- Body of a linear axis, 120 mm wide. It holds a guide rail, surrounds the moving carriage and bolts to a machine.
- Heights count from the mounting face, widths from the mid-plane.
- Rail: 20 mm wide, 420 long, foot at height 6, starting 68 from the drive end; seven M6 threads in its underside, 60 apart. Its drive end is pushed up to a 4 mm dowel, pressed into the body 66 from the drive end.
- Carriage: 43 wide from height 10.6, up to 66 wide from height 25 to 70, then a 47 wide neck out through the top. The table runs above height 79.5.
- Cover strip, 62 × 0.2, lies at height 77 on two 4 × 2 magnet strips.
- End covers stand 572 apart, with M8 screws at (±41, 38.5) and (±51, 8.5), and 4 mm dowels at (±17, 4.5); the far end has only the one at +17.
- M6 slot nuts, 13.8 × 7.3, swivel in from below and from both sides.
- The user's size 8 proximity sensors lie in two slots along each side, open upward at heights 54.5 and 68.
- The rail passes on 5,500 N sideways, 6,890 N upward or 680 N m of yaw.
- 1,000 a year.

The section is the same over 572 mm and needs slots, a channel and screw ports, so I extrude it in 6063-T6. The four M8 ports come from the die at core size and are only tapped, 20 mm deep.

A die can't hold the rail's line, so its seat is milled 2.5 mm into the floor, with a shoulder on each side to take the side force. The rail's screws come from below. Their heads sink 3.5 mm, clear of the mounting face, and clamp on the 2.5 mm of floor that is left.

The top opening is 49 mm, 1 mm clear of the neck on each side. The strip lies in a 63 mm seat and overlaps the opening by 6.5 mm a side, with the magnets in grooves under its edges.

One slot in each flank and two in the base take the nuts: 8.2 mm at the mouth lets the 7.3 mm side in, and 18 mm inside lets it turn.

The model, in build123d:

```python
"""Profile."""

import math
from build123d import *

WIDTH, LENGTH = 120, 630
SLIDE_Y = 312  # mid stroke
BOTH = (-1, 1)
CORE = {3: 2.5, 4: 3.3, 5: 4.2, 6: 5, 8: 6.8, 10: 8.5}
CLEARANCE = {4: 4.5, 5: 5.5, 6: 6.6, 8: 9}
DRILL_POINT = 140
LEAD_IN = 0.5
PIN_FIT = 0.02  # a dowel's hole is reamed this much under for a press fit, or over for a slip fit
PIN_LEAD_IN = 0.3
DRIVE_COVER_T, END_COVER_T = 34, 24
COVER_SCREWS = [(s * x, z) for x, z in ((41, 38.5), (51, 8.5)) for s in BOTH]
COVER_PIN_D = 4
COVER_PIN_HOLE = 7
COVER_PIN_X, COVER_PIN_Z = 17, 4.5  # beside the rail's seat
COVER_PINS = [(-COVER_PIN_X, DRIVE_COVER_T), (COVER_PIN_X, DRIVE_COVER_T), (COVER_PIN_X, LENGTH - END_COVER_T)]
PROFILE_L = LENGTH - DRIVE_COVER_T - END_COVER_T
PROFILE_H = 77.5
FLANK = [(60, 0), (60, 44), (56, 54.5), (49, 54.5), (49, 68), (41.5, 68), (41.5, PROFILE_H)]
OPENING_W, FLOOR_Z = 49, 8.5
CHANNEL = [(22, FLOOR_Z), (28, 14.5), (57, 14.5), (57, 24.5), (50, 24.5), (45.5, 29), (45.5, 59),
           (37.5, 59), (37.5, 70.5), (35.5, 72.5), (OPENING_W / 2, 72.5)]
PORT_BOSS_D, PORT_THREAD = 14, 20
SLOT_W, SLOT_LIP, SLOT_INNER_W, SLOT_DEPTH, SLOT_CHAMFER = 8.2, 3, 18, 12, 3  # slot 8; the M6 slot nut NST-8-M6, 13.8 x 7.3, swivels in through its mouth
SIDE_SLOT_Z = 36
BASE_SLOT_X = 35
SENSOR_W, SENSOR_INNER_W, SENSOR_LIP, SENSOR_DEPTH = 5.2, 6.5, 1.5, 6.5  # L-shaped slot for size 8 proximity sensors
SENSOR_SLOTS = [FLANK[3], FLANK[5]]
DIE_R = 0.6
STRIP_SEAT_W, STRIP_Z = 63, 77
MAGNET_X = 28.5
MAGNET_T = 2
MAGNET_GROOVE_W = 4.4
RAIL_W = 20
RAIL_L = 420
RAIL_Z = 6
RAIL_Y = SLIDE_Y - RAIL_L / 2
RAIL_PITCH = 60
RAIL_SINK_D = 14.5
RAIL_SINK = 3.5
RAIL_HOLES = [RAIL_L / 2 + k * RAIL_PITCH for k in range(-3, 4)]
RAIL_SEAT_W, RAIL_PIN_Y = RAIL_W + 0.1, RAIL_Y - COVER_PIN_D / 2
UP = (0, 0, 1)
DOWN = (0, 0, -1)
FRONT = (0, -1, 0)
BACK = (0, 1, 0)
UNDER = (Align.CENTER, Align.CENTER, Align.MAX)
STANDING, HANGING = (Align.CENTER, Align.MIN), (Align.CENTER, Align.MAX)


def facing(way, *points):
    """Places on a face that looks this way."""
    return Locations(*[Plane(p, z_dir=way) for p in points])


def symmetric(half):
    return half + [(-x, z) for x, z in reversed(half)]


def slope(degrees):
    return math.tan(math.radians(degrees))


def bore(d, depth, lead_in=0):
    """A flat-bottomed hole at each current place."""
    Cylinder(d / 2, depth, align=UNDER, mode=Mode.SUBTRACT)
    if lead_in:
        Cone(d / 2, d / 2 + lead_in, lead_in, align=UNDER, mode=Mode.SUBTRACT)


def drill(d, depth, lead_in=0, point=DRILL_POINT):
    """A hole that ends in the drill's point."""
    bore(d, depth, lead_in)
    with Locations((0, 0, -depth)):
        Cone(0, d / 2, d / 2 / slope(point / 2), align=UNDER, mode=Mode.SUBTRACT)


def seat_outline(width, floor, top, stock=0):
    """A guide's seat between two shoulders with lead-ins."""
    way = math.copysign(1, top - floor)
    return symmetric([(width / 2 - stock, floor + way * stock), (width / 2 - stock, top - way * (LEAD_IN + stock)), (width / 2 + LEAD_IN, top)])


def profile_section(stock=0):
    """The extruded section; stock lies in the rail's seat."""
    with BuildSketch() as section:
        Polygon(*symmetric(FLANK), align=None)
        Polygon(*symmetric(CHANNEL + [(OPENING_W / 2, PROFILE_H)]), align=None, mode=Mode.SUBTRACT)
        with Locations(*COVER_SCREWS):
            Circle(PORT_BOSS_D / 2)
        side_slots = [Location((s * WIDTH / 2, SIDE_SLOT_Z), s * 90) for s in BOTH]
        with Locations(*side_slots, *[Location((s * BASE_SLOT_X, 0)) for s in BOTH]):
            Polygon(*symmetric([(SLOT_W / 2, 0), (SLOT_W / 2, SLOT_LIP), (SLOT_INNER_W / 2, SLOT_LIP),
                                (SLOT_INNER_W / 2, SLOT_DEPTH - SLOT_CHAMFER), (SLOT_INNER_W / 2 - SLOT_CHAMFER, SLOT_DEPTH)]), align=None, mode=Mode.SUBTRACT)
        with Locations(*[(s * (x + SENSOR_W / 2), z) for x, z in SENSOR_SLOTS for s in BOTH]):
            Rectangle(SENSOR_W, SENSOR_DEPTH, align=HANGING, mode=Mode.SUBTRACT)
        with Locations(*[(s * (x + SENSOR_W - SENSOR_INNER_W / 2), z - SENSOR_LIP) for x, z in SENSOR_SLOTS for s in BOTH]):
            Rectangle(SENSOR_INNER_W, SENSOR_DEPTH - SENSOR_LIP, align=HANGING, mode=Mode.SUBTRACT)
        fillet(section.vertices(), DIE_R)
        Polygon(*seat_outline(RAIL_W, RAIL_Z, FLOOR_Z, stock), align=None, mode=Mode.SUBTRACT)
        with Locations((0, STRIP_Z)):
            Rectangle(STRIP_SEAT_W, PROFILE_H, align=STANDING, mode=Mode.SUBTRACT)
        with Locations(*[(s * MAGNET_X, STRIP_Z) for s in BOTH]):
            Rectangle(MAGNET_GROOVE_W, MAGNET_T, align=HANGING, mode=Mode.SUBTRACT)
        with Locations(*COVER_SCREWS):
            Circle(CORE[8] / 2, mode=Mode.SUBTRACT)
    return section.sketch


with BuildPart() as profile:
    extrude(Plane.XZ * profile_section(), PROFILE_L, dir=BACK)
    with Locations((RAIL_W / 2, 0, RAIL_Z)):
        Box(RAIL_SEAT_W, PROFILE_L, FLOOR_Z - RAIL_Z, align=(Align.MAX, Align.MIN, Align.MIN), mode=Mode.SUBTRACT)
    with facing(DOWN, *[(0, RAIL_Y - DRIVE_COVER_T + y, 0) for y in RAIL_HOLES]):
        bore(RAIL_SINK_D, RAIL_SINK)
        bore(CLEARANCE[6], RAIL_Z)
    with facing(UP, (0, RAIL_PIN_Y - DRIVE_COVER_T, RAIL_Z)):
        bore(COVER_PIN_D - PIN_FIT, RAIL_Z, PIN_LEAD_IN)
    for way, y in ((FRONT, 0), (BACK, PROFILE_L)):
        with facing(way, *[(x, y, z) for x, z in COVER_SCREWS]):
            bore(8, PORT_THREAD)
        with facing(way, *[(x, y, COVER_PIN_Z) for x, end in COVER_PINS if end == y + DRIVE_COVER_T]):
            drill(COVER_PIN_D - PIN_FIT, COVER_PIN_HOLE, PIN_LEAD_IN)

result = profile.part
```
